This is the backbone of a prosthetic palm. Datum: x = 0 on the wrist's centreline, z = 0 at the wrist plate's underside, y = 0 at the frame's front face.

Knuckles (x, z, sideways fan): index -25, 101.5, 0°; middle -5.5, 101, 3°; ring 14, 96, 7°; little 33, 90, 10°. Each turns on a 3 × 16 mm pin, centred 1.5 mm behind the front face, under screwed caps; finger roots are 11.1 mm wide.

Each finger's drive runs 5 mm in front. Its 2 mm thrust plate stands 33.8 mm below the knuckle and pushes toward it with up to 190 N. A tendon is anchored behind, 11.7 mm below each knuckle.

The frame stands on the wrist plate, which is 6 mm thick. Two wrist brackets meet the front face, with M3 screws at x = ±11, z = 10 and 16.5. A circuit board lies behind, at y = 6. Supply wires come up the middle from the wrist, and motor leads cross to the back. The palm is 46 mm wide at the wrist and may be up to 90 at the knuckles.

In front, a plastic cradle holds the motors and backs the thrust plates. Midway between neighbouring drives it has three 5 mm pegs, 30 mm below the knuckles, and five M2.5 screws: two 23 mm below (none between middle and ring) and three 39 mm below. A back cover takes M2.5 screws at (x, z) = (±18.5, 10.5), (-31, 78) and (38, 66.5), and clamps the leads that leave it on four bosses at y = 8. Two more M2.5 screws pass through the frame from behind: at (-18, 24) into the palm shell, and at (-23, 16) into the lid of the thumb's drive.

Worst load: 80 N square to the palm at z = 117. Keep it light.

Thrust plates and knuckle pins sit on the same plate, so each drive's 190 N returns to the frame and stays out of the outer covers. It is milled from 6061-T6, first from the back, then from the palm side in soft jaws.

Most of it is 3 mm thick. The knuckle bar and its five posts are 8 mm, to hold the caps' M2 threads. The posts leave 11.6 mm slots for the finger roots. Pin seats are 3 mm deep, so a pin lies flush under its caps. Slots of 9 × 2.1 mm locate the thrust plates.

A spine, 30.5 mm wide and 4.5 thick, runs up to z = 40, where bending is highest. A 13 mm notch in its foot passes the supply wires.

Three long and five round windows save weight. Near z = 44 they leave about 39 mm of plate, 2.7 mm thick at the motor beds: 80 × 0.073 = 5.8 N m gives some 120 MPa. The row of upper foot screws, beside the notch, is worse off, with 80 × 0.1 = 8 N m. I estimate up to 180 MPa against a yield of 240, so this needs a load test.

CAD program (CadQuery, mm):

```python
"""Frame. Flat backbone of the palm, with the knuckle bar and its five posts.

The front face lies at y = 7.5 here: take 7.5 off each y for the brief's datum. x and z are the brief's.
"""

import math
import cadquery as cq

FOOT_X = 11  # the two wrist brackets and their screws, to each side of the middle
PLATE_H = 6
FRAME_Y, FRAME_T, POST_T = 7.5, 3, 8
FRAME_BACK = FRAME_Y + FRAME_T
SPINE_W, SPINE_TOP, SPINE_R, SPINE_BACK = 30.5, 40, 3, FRAME_BACK + 1.5  # the frame is thicker from its feet to above the lead slots
BAR_Z, BAR_SLOPE = 80.5, 0.16  # lower edge of the thick knuckle bar at x = 0, and its fall toward the little finger
EDGE = [(6, -23, 23), (11, -27, 25), (21, -32, 30.5), (36, -35.5, 36), (55, -37, 41), (74, -37.2, 46), (90, -37.2, 47)]  # z, thumb side, little-finger side
FOOT_SCREWS = [(x, z) for x in (-FOOT_X, FOOT_X) for z in (10, 16.5)]
COVER_SCREWS = [(-18.5, 10.5), (18.5, 10.5), (-31, 78), (38, 66.5)]
BOARD_Y = 13.5
BOARD_SCREWS = [(-25.8, 52.5), (28.5, 51.5), (24, 67.2), (-9.5, 71.8)]
SENSOR_PLUG_Z = 62
LEAD_D, WIRE_D, SENSOR_LEAD_D = 2, 1.5, 2.6
GRIP_D = 4.4
GRIP_Y = FRAME_Y + POST_T
LEAD_GRIPS = {"thumb": (-28, 22, LEAD_D), "sensor": (-33, SENSOR_PLUG_Z, SENSOR_LEAD_D), "out": (24.5, 16.5, WIRE_D), "in": (38.3, 58.8, WIRE_D)}  # x, z, lead


class Finger:
    """A finger's knuckle and fan."""

    def __init__(self, name, x, z, fan):
        self.name, self.x, self.z, self.fan = name, x, z, fan


FINGERS = [Finger("index", -25, 101.5, 0), Finger("middle", -5.5, 101, 3), Finger("ring", 14, 96, 7), Finger("little", 33, 90, 10)]
KNUCKLE_Y = 9
PIN_D = 3
KNUCKLE_PIN_L = 16
SLOT_W, SLOT_DEPTH = 11.6, 8.5  # between two posts, and below the knuckle pin
PIN_SEAT_L = KNUCKLE_PIN_L + 1.6
POST_W = 8
END_POST_W = 6
POST_TOP = 10.5
CAP_SCREW_Z = 5.6
POST_THREAD, POST_DRILL, POST_CHAMFER, BAR_CHAMFER = 5, 6.2, 2.5, 2.5  # depths of the M2 holes, bevels on the back
PULLEY_R = 5.7
EYE_T = 0.8
EYE_DROP = 11.7
EYE_SEAT_W = 8.4
EYE_Y = KNUCKLE_Y + PULLEY_R - EYE_T / 2
THROW = 0.5
MOTOR_DROP = 43  # the motor's face below the knuckle
COLLAR_TOP = 4.2
BEARING_W = 4
THRUST_Z, THRUST_T, TAB_SLOT = COLLAR_TOP + BEARING_W, 2, (9, 2.1)  # the plate that it bears on, and the frame's slot for that plate's tab
MOTOR_BED, MOTOR_BED_W, MOTOR_BED_DEPTH = (-30.5, 9), 13, 0.3  # in the frame, from the motor's face
WINDOW_L, WINDOW_W, WINDOW_DROP = 18, 9, 52  # windows that lighten the frame behind three of the motors
ROUND_WINDOWS, ROUND_WINDOW_D = [(-25, 43), (-25, 60.5), (-23.5, 77), (-2.5, 76), (10.5, 72)], 8  # and round ones, where it bears little
MOTOR_GEARS = 9
MOTOR_CAN = 15
ENCODER_AT = MOTOR_GEARS + MOTOR_CAN + 2
TIE_SCREW, STAY_SCREW = (-18, 24), (-23, 16)  # from the frame's back: one through the lid into the shell, one into the lid
TAP_DRILL = {1.6: 1.25, 2: 1.6, 2.5: 2.05, 3: 2.5, 4: 3.3}
CLEAR = {1.6: 2, 2: 2.4, 2.5: 2.9, 3: 3.4}


def sin(degrees):
    return math.sin(math.radians(degrees))


def cos(degrees):
    return math.cos(math.radians(degrees))


def between(rows, at):
    """The row at a place, on curves that pass through the given rows without overshooting them."""
    steps = [b[0] - a[0] for a, b in zip(rows, rows[1:])]
    rates = [[(v - u) / h for u, v in zip(a, b)] for a, b, h in zip(rows, rows[1:], steps)]
    slopes = [rates[0], *([2 * p * q / (p + q) if p * q > 0 else 0 for p, q in zip(a, b)] for a, b in zip(rates, rates[1:])), rates[-1]]
    k = min(max(sum(r[0] <= at for r in rows) - 1, 0), len(steps) - 1)
    t, h = min(max((at - rows[k][0]) / steps[k], 0), 1), steps[k]
    return (at, *[(1 + 2 * t) * (1 - t) ** 2 * a + t * (1 - t) ** 2 * h * p + t * t * (3 - 2 * t) * b + t * t * (t - 1) * h * q for a, b, p, q in zip(rows[k], rows[k + 1], slopes[k], slopes[k + 1])][1:])


def front(y, at=(0, 0), turn=0):
    """Workplane with x across and z up; it extrudes toward the palm side, and toward the back if negative."""
    return cq.Workplane("XZ", origin=(0, y, 0)).transformed(rotate=(0, 0, turn), offset=(*at, 0))


def rounded_line(path, points, radius):
    """Continue a path from the first point to the last, with the corners between them rounded."""
    points = [cq.Vector(*p) for p in points]
    for a, b, c in zip(points, points[1:], points[2:]):
        u, v = (a - b).normalized(), (c - b).normalized()
        reach = radius / math.tan(u.getAngle(v) / 2)
        start, end = b + u * reach, b + v * reach
        path = path.lineTo(start.x, start.y).tangentArcPoint((end.x, end.y), relative=False)
    return path.lineTo(points[-1].x, points[-1].y)


def below(f, across, drop):
    """x and z of a point beside and below a knuckle."""
    return f.x + across * cos(f.fan) - drop * sin(f.fan), f.z - across * sin(f.fan) - drop * cos(f.fan)


def midway(k, drop):
    """x and z between two neighbouring drives."""
    return tuple(round((a + b) / 2, 1) for a, b in zip(below(FINGERS[k], 0, drop), below(FINGERS[k + 1], 0, drop)))


class Post:
    """A post beside a knuckle, with its fan and width."""

    def __init__(self, x, z, fan, w):
        self.x, self.z, self.fan, self.w = x, z, fan, w


POSTS = [Post(*below(FINGERS[0], -(SLOT_W + END_POST_W) / 2, 0), FINGERS[0].fan, END_POST_W),
         *[Post((a.x + b.x) / 2, (a.z + b.z) / 2, (a.fan + b.fan) / 2, POST_W) for a, b in zip(FINGERS, FINGERS[1:])],
         Post(*below(FINGERS[3], (SLOT_W + POST_W) / 2, 0), FINGERS[3].fan - 1, POST_W)]
CAP_SCREWS = [below(p, 0, z) for p in POSTS for z in (-CAP_SCREW_Z, CAP_SCREW_Z)]
TENDON_SCREWS = [below(f, THROW, EYE_DROP) for f in FINGERS]
TABS = [below(f, 0, MOTOR_DROP - THRUST_Z - THRUST_T / 2) for f in FINGERS]
CRADLE_SCREWS = [midway(0, 23), midway(2, 23), midway(0, 39), midway(1, 39), midway(2, 39)]
CRADLE_PEGS, PEG_D = [midway(k, 30) for k in range(3)], 5  # they carry the cradle's share of the drives' pull
LEAD_SLOTS = [below(f, across, MOTOR_DROP + ENCODER_AT - 1) for f, across in zip(FINGERS, (3, 2, 2, 0))]
WINDOWS = [(below(f, 0, WINDOW_DROP), f.fan) for f in FINGERS[1:]]
LEAD_SLOT_L, LEAD_SLOT_W, NOTCH_W, NOTCH_TOP = 10, 6, 13, 21


def blind_thread(d, thread, drilled):
    """A tapped hole into +y, with its drill's point."""
    r = TAP_DRILL[d] / 2
    section = [(0, 0), (d / 2, 0), (d / 2, thread), (r, thread), (r, drilled), (0, drilled + r * math.tan(math.radians(20)))]
    return cq.Workplane("XY").polyline(section).close().revolve(360, (0, 0), (0, 1))


heights = [6, 8.5, 11, 16, 21, 28.5, 36, 45.5, 55, 64.5, 74]
left, right = ([(between(EDGE, z)[k], z) for z in heights] for k in (1, 2))
crest = []
for k, p in enumerate(POSTS):
    drops = [SLOT_DEPTH + (p.z - f.z) * cos(f.fan) + (p.x - f.x) * sin(f.fan) for f in (FINGERS[max(k - 1, 0)], FINGERS[min(k, 3)])]
    crest += [below(p, -p.w / 2, drops[0]), below(p, -p.w / 2, -POST_TOP), below(p, p.w / 2, -POST_TOP), below(p, p.w / 2, drops[1])]

path = front(FRAME_Y).moveTo(*left[0])
for k in range(1, len(left), 2):
    path = path.threePointArc(left[k], left[k + 1])
path = rounded_line(path, [left[-1], *crest[1:-1], right[-1]], 1.6)
down = right[::-1]
for k in range(1, len(down), 2):
    path = path.threePointArc(down[k], down[k + 1])
notch = [(NOTCH_W / 2, PLATE_H), (NOTCH_W / 2, NOTCH_TOP), (-NOTCH_W / 2, NOTCH_TOP), (-NOTCH_W / 2, PLATE_H)]
path = rounded_line(path, [right[0], *notch, left[0]], 3)  # way for the leads from the wrist
outline = path.close().extrude(-POST_T)
outline = outline.cut(front(FRAME_Y).pushPoints(LEAD_SLOTS).slot2D(LEAD_SLOT_L, LEAD_SLOT_W).extrude(-POST_T))
for at, fan in WINDOWS:
    outline = outline.cut(front(FRAME_Y, at, 90 - fan).slot2D(WINDOW_L, WINDOW_W).extrude(-POST_T))

frame = outline.cut(
    front(FRAME_BACK)
    .polyline([(-50, 0), (60, 0), (60, BAR_Z - 60 * BAR_SLOPE), (-50, BAR_Z + 50 * BAR_SLOPE)])
    .close()
    .extrude(-POST_T)
)
back = FRAME_Y + POST_T
bar = cq.Plane(origin=(0, 0, BAR_Z), xDir=(0, 1, 0), normal=(1, 0, -BAR_SLOPE))
frame = frame.cut(
    cq.Workplane(bar)
    .polyline([(back - BAR_CHAMFER - 1, -1), (back + 1, -1), (back + 1, BAR_CHAMFER + 1)])
    .close()
    .extrude(60, both=True)
)
for p in POSTS:
    top = cq.Plane(origin=(p.x, 0, p.z), xDir=(0, 1, 0), normal=(cos(p.fan), 0, -sin(p.fan)))
    frame = frame.cut(
        cq.Workplane(top)
        .polyline([(back - POST_CHAMFER - 1, POST_TOP + 1), (back + 1, POST_TOP + 1), (back + 1, POST_TOP - POST_CHAMFER - 1)])
        .close()
        .extrude(p.w / 2 + 1, both=True)
    )

spine = (
    front(FRAME_BACK)
    .rect(SPINE_W, 2 * SPINE_TOP)
    .extrude(FRAME_BACK - SPINE_BACK)
    .edges("|Y")
    .fillet(SPINE_R)
    .intersect(outline)
)
frame = frame.union(spine)
frame = frame.union(front(FRAME_BACK).pushPoints(BOARD_SCREWS).circle(5 / 2).extrude(FRAME_BACK - BOARD_Y))
grips = [(x, z) for x, z, _ in LEAD_GRIPS.values()]
frame = frame.union(front(FRAME_BACK).pushPoints(grips).circle(GRIP_D / 2).extrude(FRAME_BACK - GRIP_Y))

for f in FINGERS:
    # seats of the knuckle pin
    pin_seat = front(FRAME_Y, (f.x, f.z), -f.fan).rect(PIN_SEAT_L, PIN_D).extrude(-PIN_D).edges("|Y").fillet(1.1)
    # seat of the tendon's eye
    eye_seat = front(EYE_Y, below(f, 0, EYE_DROP), -f.fan).rect(EYE_SEAT_W, 17).extrude(-POST_T)
    # the motor's bed
    motor_bed = (
        front(FRAME_Y, below(f, 0, MOTOR_DROP - sum(MOTOR_BED) / 2), -f.fan)
        .rect(MOTOR_BED_W, MOTOR_BED[1] - MOTOR_BED[0])
        .extrude(-MOTOR_BED_DEPTH)
        .edges("|Y")
        .fillet(5)
    )
    frame = frame.cut(pin_seat).cut(eye_seat).cut(motor_bed)

# slots for the thrust plates
for at, f in zip(TABS, FINGERS):
    frame = frame.cut(front(FRAME_Y, at, -f.fan).slot2D(*TAB_SLOT).extrude(-FRAME_T))

cap_thread = blind_thread(2, POST_THREAD, POST_DRILL)
for x, z in CAP_SCREWS:
    frame = frame.cut(cap_thread.translate((x, FRAME_Y, z)))
for d, places in ((2, TENDON_SCREWS + BOARD_SCREWS), (2.5, CRADLE_SCREWS + COVER_SCREWS), (CLEAR[2.5], [TIE_SCREW, STAY_SCREW]), (CLEAR[3], FOOT_SCREWS), (PEG_D, CRADLE_PEGS), (ROUND_WINDOW_D, ROUND_WINDOWS)):
    frame = frame.cut(front(FRAME_Y).pushPoints(places).circle(d / 2).extrude(-POST_T))

result = frame
```
